This piece closes the underside of a machine's lower bay, above the castors. It lies on a welded frame of 40 mm square tubes, whose tops are level. Taking the centre of the front left leg as datum, the legs, also 40 mm square, stand at x 0 and 604 and at y 0, 405 and 810, and tubes join them along every side and across the middle. An M20 cable gland passes through at (477, 735). Earth studs with 18 mm square bases are spot-welded on at (67, 65), (537, 65) and (407, 755). It bears only cables and now and then a dropped label roll of 0.55 kg. The frame is powder-coated with this piece in it. We build 120 machines a year.

Almost nothing rests here, so 1.5 mm DC01 sheet is enough, and the tube across the middle halves the span. It is flat, laser-cut and welded to the tubes; at 120 a year a cutting tool would not pay.

The outline is 604 × 810 mm, so each edge ends on a tube's centreline. That gives 20 mm of support and leaves 20 mm of tube top free for the weld. At the six legs I cut notches from 42 mm squares, 1 mm clear all round, so the sheet drops in over the welded lower frame without filing. The gland's hole is 20.5 mm. The studs need no holes, since they are welded to the bare sheet before coating.

CAD program (CadQuery, mm):

```python
"""Bay floor. Its underside lies on z = 0, and the centre of the front left leg is at (23, 45), not at the origin."""

import cadquery as cq

WIDTH = 650
DEPTH = 900
SHEET = 1.5
TUBE = 40
STUD_BASE = 1.5
LEG_XS, LEG_YS = (SHEET + STUD_BASE + TUBE / 2, WIDTH - SHEET - STUD_BASE - TUBE / 2), (45, DEPTH / 2, DEPTH - 45)
MAINS_IN = (500, 780)


def make_bay_floor():
    legs = (
        cq.Workplane("XY")
        .pushPoints([(x, y) for x in LEG_XS for y in LEG_YS])
        .box(TUBE + 2, TUBE + 2, 4 * SHEET)
    )
    return (
        cq.Workplane("XY")
        .moveTo(WIDTH / 2, DEPTH / 2)
        .rect(LEG_XS[1] - LEG_XS[0], LEG_YS[2] - LEG_YS[0])
        .extrude(SHEET)
        .cut(legs)
        .faces(">Z")
        .workplane(origin=(0, 0, SHEET))
        .moveTo(*MAINS_IN)
        .hole(20.5)
    )


result = make_bay_floor()
```
